A shed window has two clear panes, one each side of a central post, and the thin steel wall around them moves in the wind. From the window's centre, the post offers 4.5 mm holes for M4 bolts at x = 32 and a side strip the same at x = 298, both at y = ±95 and ±280; along head and sill there are more at x = 32, 80 and 242.5, y = ±345. The strip's face ends at x = 305, and a plastic frame's flange takes the middle out to x = 10. The wall sheet below ends at y = -330, and rain must run down in front of it. Expect gusts of 0.3 kN/m², knocks from tools and balls, sun, and temperatures up to 40 K either side of that at assembly. With the same pane turned round for the other side, 20,000 are needed a year.

Glass held by bolts in a wall that moves would crack, so the pane is 2 mm polycarbonate, die-cut with its protective film on. Plain polycarbonate yellows and turns brittle in the sun, so the sheet has a UV-resistant layer on its outer face. A half turn in the window's plane keeps that face outside on both panes. The holes would also fit a pane put in inside out, so the film over the layer is marked "outside" and stays on until fitting. It measures 294 x 714 mm with 3 mm corners.

Its foot reaches y = -357, 27 mm below the top of the wall sheet, so water drips outside. Its outer edge reaches 9 mm past the side strip's face.

Heat sets the hole size. Polycarbonate grows about 53 millionths per kelvin more than steel, so the farthest bolts, 135 mm across and 345 mm up or down from the pane's middle, shift 0.79 mm in 40 K. A 5 mm hole would give an M4 bolt 0.5 mm, and the steel's 4.5 mm hole another 0.25 mm. That is 0.04 mm too little, so the pane's holes are 5.5 mm, which gives 1 mm in all. Where a nut bears on the pane itself it needs a 9 mm washer, as an M4 nut is only 7 mm across. The bolts must sit central and not be overtightened.

Between its upright bolt rows the pane spans 266 mm. A gust gives about 4 MPa and a bow of up to 12 mm. The fourteen holes lie 12 mm or more from the edges and are symmetrical about mid-height.

CAD program (OpenSCAD, mm):

```openscad
// Pane. The origin is at the window's centre, on the wall's inner face. The brief's y is z here, and -y points outdoors.

$fn = 96;

FRAME = 0.8;
CLEAR = 5.5; // for M4 bolts, with room for the pane to grow in the heat
WALL_RIB = 15;
PANE_BACK = WALL_RIB + FRAME;
PANE_T = 2;
PANE_X = 167;
PANE_W = 294;
PANE_H = 714;
PANE_INNER = 32;
PANE_OUTER = 298;
PANE_ROWS = [-280, -95, 95, 280];
PANE_END = 345;
PANE_COLUMNS = [80, 242.5];
CORNER_R = 3;

module pane_seats(columns, rows) {
    for (x = columns, z = rows)
        translate([x, z])
            circle(d = CLEAR);
}

translate([0, -PANE_BACK, 0])
    rotate([90, 0, 0])
        linear_extrude(height = PANE_T) // the sheet's UV-resistant layer is on the -y face
            difference() {
                translate([PANE_X, 0])
                    offset(r = CORNER_R)
                        offset(delta = -CORNER_R)
                            square([PANE_W, PANE_H], center = true);
                pane_seats([PANE_INNER, PANE_OUTER], PANE_ROWS);
                pane_seats(concat([PANE_INNER], PANE_COLUMNS), [-PANE_END, PANE_END]);
            }
```
